This part carries everything in a 7.5 kg bench heater. Datum: floor underside, below the middle of the heated well; x across, y to the rear, z up, in mm.

- Cover: drops over it, 206.4 wide inside, underside at z 75.7; M4 screws from both sides at y −115 and 95, z 13.
- Well: four 9 mm spacers at (±64, ±82), M4 screws from below; heat moves them 0.3 outward.
- Dial shafts: x −2 and 48, rising 30° forward, crossing the panel's face at y −163, z 51.3. The panel is square to them. Each M9 bush must centre on its shaft.
- Panel, from the shafts' line: lamp hole 8 at x 23; snap-in switch 30.4 × 22.2 at x −50.5, 3 down the slope.
- Rear: snap-in mains inlet for 1.5 sheet, 32 × 27.5, at x −84, z 46.
- Four feet on M3 screws; two M4 earth studs.
- Wiped with ethanol; 1,500 a year.

Floor, sloped panel and rear wall are one sheet, so the well's screw holes and the panel openings come from one flat pattern. It is DC01 steel, laser-cut, bent seven times and powder-coated against wiping. Powder insulates, and a chassis coated all over would keep no metal bare for the earth. The drawing therefore has studs and nuts pressed into the bare sheet, then masked before coating: caps cover the two earth studs and a 12 mm disc of the floor's upper face round each, and plugs close the threads of all eight nuts. The cover's four screws earth the cover through theirs. The bare discs lie inside the case, where no wiping reaches. The thickness is 1.52 mm, which suits the inlet's snaps.

The body is 205 mm wide and only the two side flanges reach 206. The cover therefore passes with 0.2 mm a side at the flanges and 0.7 mm elsewhere. Reliefs 2 mm wide free the ends of the flange bends. Lips 10 mm deep stiffen the top edges of panel and rear wall.

The spacer holes are 5.5 mm, which leaves an M4 screw 0.75 mm each way against the 0.3 mm of heat growth. The bush holes are 10.5 mm for M9, so each bush can settle on its shaft before its nut is tightened. Self-clinching nuts and studs give threads that the thin sheet couldn't hold.

CAD program (FreeCAD, mm):

```python
"""Chassis. z = 0 is the bench under the feet, 8 mm below the brief's datum."""

import math

import FreeCAD as App
import Part
from FreeCAD import Vector

HEIGHT = 86
FOOT_H = 8
COVER_T = 2.28
COVER_SCREW_Y, COVER_SCREW_Z = (-115, 95), 21
CEILING = HEIGHT - COVER_T
CHASSIS_W, CHASSIS_T, CHASSIS_R = 205, 1.52, 1.5
KINK, CHIN, LEAN = (-178.5, 32.5), -160.5, 30
REAR, LIP = 129, 10
FLANGE_W, FLANGE_Y, FLANGE_TOP, RELIEF, RELIEF_DEPTH = 206, (-130, 110), 32, 2, 4  # only the flanges meet the cover
FEET = [(x, y) for y in (-147, 116) for x in (-90, 90)]
EARTH_STUDS = [(-88, -130), (88, -130)]  # masked from the powder, with a 12 mm disc of the floor's upper face round each
STUD_D = 4
INLET_AT, INLET_CUT, INLET_R = (-84, 54), (32, 27.5), 1  # IEC 60320 C14 on its side
LIP_Z = CEILING - 1
PANEL_TOP = KINK[0] + (LIP_Z - KINK[1]) * math.tan(math.radians(LEAN))
CHASSIS_PATH = [(PANEL_TOP + LIP, LIP_Z), (PANEL_TOP, LIP_Z), KINK, (CHIN, FOOT_H), (REAR, FOOT_H), (REAR, LIP_Z), (REAR - LIP, LIP_Z)]
FLANGE_PATH = [(-FLANGE_W / 2, FLANGE_TOP), (-FLANGE_W / 2, FOOT_H), (FLANGE_W / 2, FOOT_H), (FLANGE_W / 2, FLANGE_TOP)]
CLINCH = {3: (4.2, 6.3, 1.5), 4: (5.4, 7.9, 2)}  # self-clinching nuts: hole, body, height
KNOB_RISE, LAMP_X, KNOB_PITCH = 31, 23, 50
KNOB_X = (LAMP_X - KNOB_PITCH / 2, LAMP_X + KNOB_PITCH / 2)
ROCKER_AT = (-50.5, -3)
ROCKER_CUT = (30.2, 22.2)
LAMP_HOLE = 8
BUSH_HOLE = 10.5
PANEL = App.Placement(Vector(0, *KINK), App.Rotation(Vector(1, 0, 0), 90 - LEAN)) * App.Placement(Vector(0, KNOB_RISE, 0), App.Rotation())
SPACERS = [(x, y) for y in (-82, 82) for x in (-64, 64)]
SPACER_HOLE = 5.5


def folded(path, thickness, radius):
    """Section of a bent sheet that lies to the left of the path."""
    path = [Vector(x, y, 0) for x, y in path]
    outside, inside = [], []
    for before, corner, after in zip(path, path[1:], path[2:]):
        a, b = (corner - before).normalize(), (after - corner).normalize()
        setback = radius * math.tan(a.getAngle(b) / 2)
        start, end = corner - a * setback, corner + b * setback
        centre = start + Vector(-a.y, a.x, 0) * radius
        middle = centre + (corner - centre).normalize() * radius
        outside.append([start, middle, end])
        inside.append([centre + (p - centre) * ((radius - thickness) / radius) for p in (end, middle, start)])
    first, last = (path[1] - path[0]).normalize(), (path[-1] - path[-2]).normalize()
    first_inside = path[0] + Vector(-first.y, first.x, 0) * thickness
    last_inside = path[-1] + Vector(-last.y, last.x, 0) * thickness

    # single points are sharp corners, three points are a bend
    outline = [[path[0]]] + outside + [[path[-1]], [last_inside]] + inside[::-1] + [[first_inside]]
    edges = []
    for points, following in zip(outline, outline[1:] + outline[:1]):
        if len(points) == 3:
            edges.append(Part.Arc(*points).toShape())
        edges.append(Part.LineSegment(points[-1], following[0]).toShape())
    return Part.Face(Part.Wire(edges))


def panel_openings():
    width, height = ROCKER_CUT[0] + 0.2, ROCKER_CUT[1]  # the switch wants 0.2 more in a panel over 1.5
    openings = [Part.makeBox(width, height, CHASSIS_T, Vector(ROCKER_AT[0] - width / 2, ROCKER_AT[1] - height / 2, -CHASSIS_T))]
    for x in KNOB_X:
        openings.append(Part.makeCylinder(BUSH_HOLE / 2, CHASSIS_T, Vector(x, 0, -CHASSIS_T)))
    openings.append(Part.makeCylinder(LAMP_HOLE / 2, CHASSIS_T, Vector(LAMP_X, 0, -CHASSIS_T)))
    return [opening.transformed(PANEL.toMatrix()) for opening in openings]


def floor_holes():
    """Place and diameter of each hole in the chassis floor."""
    return [(at, CLINCH[3][0]) for at in FEET] + [(at, SPACER_HOLE) for at in SPACERS] + [(at, STUD_D) for at in EARTH_STUDS]


outer, half = CHASSIS_R + CHASSIS_T, CHASSIS_W / 2
length = FLANGE_Y[1] - FLANGE_Y[0]

section = folded(CHASSIS_PATH, CHASSIS_T, outer)
section.Placement = App.Placement(Vector(-half, 0, 0), App.Rotation(Vector(1, 1, 1), 120))  # x along y, y along z
chassis = section.extrude(Vector(CHASSIS_W, 0, 0))

# bend reliefs
for x in (-half, half):
    chassis = chassis.cut(Part.makeBox(2 * RELIEF_DEPTH, length + 2 * RELIEF, 2 * outer,
                                       Vector(x - RELIEF_DEPTH, FLANGE_Y[0] - RELIEF, FOOT_H - outer)))

# side flanges
section = folded(FLANGE_PATH, CHASSIS_T, outer)
section.Placement = App.Placement(Vector(0, FLANGE_Y[0], 0), App.Rotation(Vector(1, 0, 0), 90))
chassis = chassis.fuse(section.extrude(Vector(0, length, 0))).removeSplitter()

cuts = [Part.makeCylinder(CLINCH[4][0] / 2, FLANGE_W, Vector(-FLANGE_W / 2, y, COVER_SCREW_Z), Vector(1, 0, 0)) for y in COVER_SCREW_Y]
cuts += panel_openings()

inlet = Part.makeBox(INLET_CUT[0], CHASSIS_T, INLET_CUT[1],
                     Vector(INLET_AT[0] - INLET_CUT[0] / 2, REAR - CHASSIS_T, INLET_AT[1] - INLET_CUT[1] / 2))
cuts.append(inlet.makeFillet(INLET_R, [e for e in inlet.Edges if e.BoundBox.YLength > CHASSIS_T / 2]))

for (x, y), d in floor_holes():
    cuts.append(Part.makeCylinder(d / 2, CHASSIS_T, Vector(x, y, FOOT_H)))

result = chassis.cut(cuts).removeSplitter()
Part.show(result)
```
